At the rear of a welding carriage, a clamp screw and its spring need something to push against. The datum is the screw's axis, in this part's front face, with y rearward and z up.

The base plate's underside is at z 12, with M5 threads at (±17, 8). The screw's plain 9.95 mm shank runs through along y. A thrust bearing, 18 mm across and 5.5 thick, seats with its rear face at y 10, and a 20 mm spring presses on it with up to 990 N. When the clamp is open, the knob's hub stops against this part at y 16. Two 10 mm guide rods come from the front at x ±28, z 0, and end at y 10, each with about 100 N across it. Spatter must stay off the bearing. Build 300 a year.

The spring pushes 12 mm below the joint, so the block wants to roll back about its rear edge. With the screws 8 mm in front of that edge, 990 × 12 / 8 gives about 1500 N, or 750 N each, which suits two M5.

I mill it from S235 bar, 80 by 16 by 24 mm. A pocket 21 mm across and 10 deep takes the bearing and the end of the spring, and shields the balls from spatter. Behind it 6 mm of steel carries the thrust and guides the shank in a 10 mm hole.

The guide rods enter reamed blind holes, 10 mm deep, so they are shut in without fastenings of their own. The M5 screws pass upward between pocket and rods, with walls of over 3 mm on both sides, and their heads are sunk 5 mm. The lower corners are rounded to 4 mm.

CAD program (build123d, mm):

```python
"""End block."""

import math
from functools import cache
from build123d import *

BASE_T = 12
DECK = 76  # top of the base plate
CASE_TOP = DECK - BASE_T
CLAMP_Z = 52
GUIDE_X = 28
GUIDE_D = 10
GUIDE_SEAT = 10
END_BLOCK_W, END_BLOCK_T, END_BLOCK_H, END_BLOCK_SCREW_X = 80, 16, 24, 17
CLAMP_THREAD = 10
SPRING_D = 20
THRUST_SINK = 10
CLEARANCE = {3: 3.4, 4: 4.5, 5: 5.5, 6: 6.6, 8: 9, 10: 11}
COUNTERBORE = {4: 7.5, 5: 9, 6: 11, 8: 14}
DRILL_POINT = 140
HIGH = (Align.CENTER, Align.CENTER, Align.MAX)
CUT = Mode.SUBTRACT
DOWN = (0, 0, -1)
FRONT = (0, -1, 0)


def tan(degrees):
    return math.tan(math.radians(degrees))


def facing(way, point, across=None):
    """A place whose z points the given way."""
    return Plane(point, x_dir=across, z_dir=way).location


def plain_hole(d, depth):
    Cylinder(d / 2, depth, align=HIGH, mode=CUT)


def blind_hole(d, depth):
    plain_hole(d, depth)
    with Locations((0, 0, -depth)):
        Cone(0, d / 2, d / 2 / tan(DRILL_POINT / 2), align=HIGH, mode=CUT)


def pilot(d):
    """The stock drill that goes before a reamer."""
    return round(d - 0.2, 1) if d < 13 else round(d) - 0.5


def reamed_hole(d, depth):
    plain_hole(d, depth)
    blind_hole(pilot(d), depth + 1)


def sunk_hole(d, depth, sink):
    plain_hole(CLEARANCE[d], depth)
    plain_hole(COUNTERBORE[d], sink)


def lead_in(d, size=0.4):
    Cone(d / 2, d / 2 + size, size, align=HIGH, mode=CUT)


@cache
def make_end_block():
    """Origin on the clamp screw's axis, in the front face; its pocket keeps spatter off the thrust bearing."""
    top = CASE_TOP - CLAMP_Z
    with BuildPart() as block:
        with Locations((0, 0, top)):
            Box(END_BLOCK_W, END_BLOCK_T, END_BLOCK_H, align=(Align.CENTER, Align.MIN, Align.MAX))
        fillet(block.edges().filter_by(Axis.Y).group_by(Axis.Z)[0], 4)
        with Locations(facing(FRONT, (0, 0, 0))):
            plain_hole(CLAMP_THREAD, END_BLOCK_T)
            plain_hole(SPRING_D + 1, THRUST_SINK)
        with Locations(facing(FRONT, (0, THRUST_SINK, 0))):
            lead_in(CLAMP_THREAD)
        with Locations(*[facing(FRONT, (s * GUIDE_X, 0, 0)) for s in (-1, 1)]):
            reamed_hole(GUIDE_D, GUIDE_SEAT)
            lead_in(GUIDE_D)
        with Locations(*[facing(DOWN, (s * END_BLOCK_SCREW_X, END_BLOCK_T / 2, top - END_BLOCK_H)) for s in (-1, 1)]):
            sunk_hole(5, END_BLOCK_H, 5)
    return block.part


result = make_end_block()
```
